The two neutral cables of a 200 A meter box meet on one conductor, which also earths the box. Datum: the left of two M6 studs, 51 mm apart, each in a bare steel pad 22 across that stands 6 off the box's back. Cable lugs, 30 mm wide, are centred at -42 and +119. Each is held by an M6 bolt from behind, whose head and washer need 5.5 mm. Each has a lip that hangs 3 mm down, its inner face 11 mm outward of the lug's centre. A ground lug 16 mm wide shares the right stud; its body ends at +75 and must not turn when its screw is tightened. Crews tighten the cable lugs to 28 N m about an axis square to the back. One per box, 60,000 boxes a year, outdoors but under cover.

Flat half-hard copper, 25 x 4 mm and 182 mm long, does the whole job without a bend, so it is pierced and cropped from strip, then tinned.

The section of 100 mm² carries 200 A at 2 A/mm², or 2.7 beside a 6.6 mm hole. The bar lies directly on the two pads, which bonds the box. Their 6 mm height leaves 0.5 mm behind the lug bolts' heads.

Each end stops 10.7 mm beyond its lug's centre, 0.3 mm short of the lip. The lip then bears on the bar's end and keeps the lug from turning.

The 28 N m bends the bar edgewise. Two stops, 4 mm across and half-sheared 2 mm high, hold the ground lug at 0.3 mm. Even if their metal counts for nothing, the section modulus there is 305 mm³, and 28,000 / 305 = 92 MPa, well under the 150 I allow.

The model, in CadQuery:

```python
"""Neutral bar. The left stud is at x = 44, y = 0; z = 0 is the outer face of the box's back, so the pads' faces are at z = 7.5."""

import cadquery as cq

T = 1.5
PLAY = 0.3  # between pieces that slide or drop into each other
BOND_PAD_H = 6
M6_CLEAR = 6.6
LUG_W = 30
LIP_W = 4
GROUND_W = 16
GROUND_REACH = 16
BAR_W, BAR_T = 25, 4
BAR_END = LUG_W / 2 - LIP_W - PLAY
NEAR_X = 131
FAR_X = 195
NEUTRAL_X = 2
BOND_X = 44
LINE_NEUTRAL_X, GROUND_X = (NEAR_X + FAR_X) / 2, 95
ON_NEUTRAL = T + BOND_PAD_H + BAR_T
NEUTRAL_BAR = (NEUTRAL_X - BAR_END, LINE_NEUTRAL_X + BAR_END)
GROUND_STOP = (4, 2)  # two half-shears keep the ground lug from turning
GROUND_STOPS = [(GROUND_X + GROUND_REACH + (GROUND_W + GROUND_STOP[0]) / 2 + PLAY, y) for y in (-6.5, 6.5)]
NEUTRAL_HOLES = [(x, 0) for x in (NEUTRAL_X, BOND_X, GROUND_X, LINE_NEUTRAL_X)]


def half_shear(body, places, d, h, top, t=T):
    return (
        body.copyWorkplane(cq.Workplane("XY", origin=(0, 0, top)))
        .pushPoints(places)
        .circle(d / 2)
        .extrude(h)
        .copyWorkplane(cq.Workplane("XY", origin=(0, 0, top - t)))
        .pushPoints(places)
        .circle(d / 2)
        .cutBlind(h)
    )


def bar(ends, top, holes, d):
    start, end = ends
    return (
        cq.Workplane("XY", origin=((start + end) / 2, 0, top - BAR_T))
        .box(end - start, BAR_W, BAR_T, centered=(True, True, False))
        .copyWorkplane(cq.Workplane("XY", origin=(0, 0, top)))
        .pushPoints(holes)
        .hole(d)
    )


neutral = bar(NEUTRAL_BAR, ON_NEUTRAL, NEUTRAL_HOLES, M6_CLEAR)
neutral = half_shear(neutral, GROUND_STOPS, *GROUND_STOP, ON_NEUTRAL, BAR_T)

result = neutral
```
